We need the work table of a one-tonne welding positioner. Work of 1,000 kg is clamped to it, with its centre of gravity up to 250 mm above the face and 200 mm off centre, and the table is used level, upright and between. Customers bring M16 clamps with DIN 508 nuts for 18 mm slots, and want at least 900 mm of face.

Underneath sits a slewing ring. Its rotating inner ring is 376 mm across, stands 10 mm above the fixed outer one, and has twelve M12 threads, 24 mm deep, on a 338 mm circle. A copper brush 22 mm wide presses on the underside 415 mm from the centre and takes off 500 A of welding current. Spatter falls on the face all day. Yearly need: 60.

Clamping, centring and current pickup all need true faces, so the table is flame-cut from stress-relieved S355 plate, faced on both sides to 35 mm and blackened. It is 1,000 mm across. If the whole 9.8 kN stood at one slot's outer end, 257 mm outside the ring, a strip as wide as the ring, 32 mm thick over the recess below, would see about 39 MPa.

Six radial T-slots, 18 mm wide and 30 mm deep, leave an 18 mm lip over the nut and a floor of at least 4.5 mm. They stop short of the rim, so each has a 44 mm entry where nuts drop in. Engraved rings and an 80 mm recess help to centre the work.

Below, a recess 3 mm deep centres the table on the inner ring and keeps it 7 mm clear of the outer one. Twelve M12 screws sit in counterbores, 1 mm under the face. The brush runs on a bare track, 32 mm wide and 0.5 mm deep.

The model, in CadQuery:

```python
"""Table."""

import math
import cadquery as cq

HEAD_FRONT = -355
TABLE_D, TABLE_T, TABLE_EDGE, TABLE_RECESS, CENTRE_D, CENTRE_DEPTH = 1000, 35, 2, 3, 80, 10
SLOTS, SLOT_FROM, SLOT_TO, SLOT_ENTRY = 6, 215, 445, 44  # the entry passes the 28 x 28 foot of a DIN 508 nut or DIN 787 bolt
SLOT_W, SLOT_HEAD_W, SLOT_HEAD_H, SLOT_DEPTH = 18, 30, 12, 30  # DIN 650 T-slot 18
RINGS, RING_LINE_W, RING_LINE_DEPTH, FIXTURE_R = (200, 400, 600, 800, 960), 2, 0.6, 350  # centring rings and M8 holes
SLEW_SPLIT = 380
SLEW_SCREWS = 12
SLEW_INNER_PCD = 338
M12_CLEAR, M12_SINK_D, M12_SINK = 13.5, 20, 13
BRUSH_Y = -168
HOLDER_D = 36
TRACK_W, TRACK_DEPTH = 32, 0.5  # bare track under the table
TAB_T = 6


def polar(r, angle):
    return r * math.cos(math.radians(angle)), r * math.sin(math.radians(angle))


def circle_of(pcd, count, start=0):
    return [polar(pcd / 2, start + 360 * k / count) for k in range(count)]


BRUSH_X = HEAD_FRONT - TAB_T - HOLDER_D / 2
TRACK_R = math.hypot(BRUSH_X, BRUSH_Y)

TABLE_PILOT_D = SLEW_SPLIT - 4 + 0.1
TABLE_SCREWS, FIXTURE_HOLES = circle_of(SLEW_INNER_PCD, SLEW_SCREWS, 15), circle_of(2 * FIXTURE_R, SLOTS, 180 / SLOTS)

run = SLOT_TO - SLOT_FROM
top = cq.Workplane("XY", origin=(0, 0, TABLE_T))

table = top.circle(TABLE_D / 2).extrude(-TABLE_T).faces(">Z").edges().chamfer(TABLE_EDGE)

for d in RINGS:
    table = table.cut(
        top.circle((d + RING_LINE_W) / 2).circle((d - RING_LINE_W) / 2).extrude(-RING_LINE_DEPTH)
    )

for width, height in ((SLOT_W, SLOT_DEPTH), (SLOT_HEAD_W, SLOT_HEAD_H)):
    table = table.cut(
        cq.Workplane("XY", origin=(0, 0, TABLE_T - SLOT_DEPTH))
        .polarArray(SLOT_FROM + run / 2, 0, 360, SLOTS)
        .slot2D(run + width, width)
        .extrude(height)
    )
table = table.cut(
    top.pushPoints(circle_of(2 * SLOT_TO, SLOTS)).circle(SLOT_ENTRY / 2).extrude(-SLOT_DEPTH)
)  # the T-nuts drop in here

table = table.cut(top.circle(CENTRE_D / 2).extrude(-CENTRE_DEPTH))
table = table.cut(cq.Workplane("XY").circle(TABLE_PILOT_D / 2).extrude(TABLE_RECESS))
table = table.cut(
    cq.Workplane("XY")
    .circle(TRACK_R + TRACK_W / 2)
    .circle(TRACK_R - TRACK_W / 2)
    .extrude(TRACK_DEPTH)
)  # the brush runs here

table = (
    table.copyWorkplane(top)
    .pushPoints(TABLE_SCREWS)
    .cboreHole(M12_CLEAR, M12_SINK_D, M12_SINK)
    .pushPoints(FIXTURE_HOLES)
    .hole(8)
)

result = table
```
